Each end of a warehouse robot carries a rubber touch edge, 7 mm thick, that stops it on contact. This part holds that edge from above and takes the knock if the rubber is squashed flat. The skirt it belongs to is 1.9 mm sheet steel, 884 mm wide, with its corners cut 90 x 90 mm at 45 degrees. The rubber's top is 6 mm above the skirt's lower edge. It stands 25 mm ahead of the end face and 14 mm ahead of the corner faces, and at least 8 mm of that must stay free to squash everywhere. The robot weighs about 980 kg laden and touches at no more than 0.05 m/s. Quantity is 600 a year.

A knock here is 980 x 0.05²/2 = 1.2 J, and it comes horizontally. A flat plate lying level takes that in its own plane, where it is stiff, so I use 4.8 mm mild steel cut by laser in one piece, with no folds. It is welded to the skirt and coated with it.

The plate follows the skirt's outline round the end and both corners. It stands 13 mm out in front, which leaves 12 mm of rubber free, and 5 mm out along the corner faces, which leaves 9 mm. Both are above the 8 mm asked, and the rubber has a continuous surface to bond to from below.

The full width runs 338 mm to each side of the middle, then slopes to the narrower corner strip without a step that could catch. The strip ends about 4 mm before the bend to each side face and passes the side's plane by only 0.5 mm. The inner edge is cut with the skirt's own bend radius, so the two lie close for welding.

The part in CadQuery (millimetres):

```python
"""Bumper lip. x = 0 and y = 0 are the robot's middle, and the skirt's end face lies at x = -665; z = 0 is the lip's underside, on the rubber's top."""

import math
import cadquery as cq

GA14 = 1.9
PL5 = 4.76
BEND_R = 3
HALF_LENGTH = 690
SKIN_X, SKIN_Y, FACET = 665, 442, 90  # outer faces of the skirt, and its corner cut
JOINT_X = 408
SEAM = 0.5
LIP_Y = 338
LIP_SIDE = 5
EDGE_TRAVEL = 12


def skin_line(inset=0.0, end=JOINT_X + SEAM):
    """Plan of the skirt, from its right side round to its left."""
    x, y, cut = SKIN_X - inset, SKIN_Y - inset, FACET - inset * (2 - math.sqrt(2))
    return [(-end, y), (cut - x, y), (-x, y - cut), (-x, cut - y), (cut - x, -y), (-end, -y)]


nose, flare = HALF_LENGTH - EDGE_TRAVEL, LIP_SIDE * math.sqrt(2)
rim = [
    (FACET - SKIN_X - 3, SKIN_Y - 3),
    (FACET - SKIN_X - 3 - flare / 2, SKIN_Y - 3 + flare / 2),
    (-SKIN_X - flare / 2, SKIN_Y - FACET + flare / 2),
    (-nose, LIP_Y),
]

skirt = (
    cq.Workplane("XY")
    .polyline(skin_line())
    .close()
    .extrude(PL5)
    .edges("|Z")
    .fillet(BEND_R + GA14)
)
lip = (
    cq.Workplane("XY")
    .polyline(rim + [(x, -y) for x, y in rim[::-1]])
    .close()
    .extrude(PL5)
    .cut(skirt)
)

result = lip
```
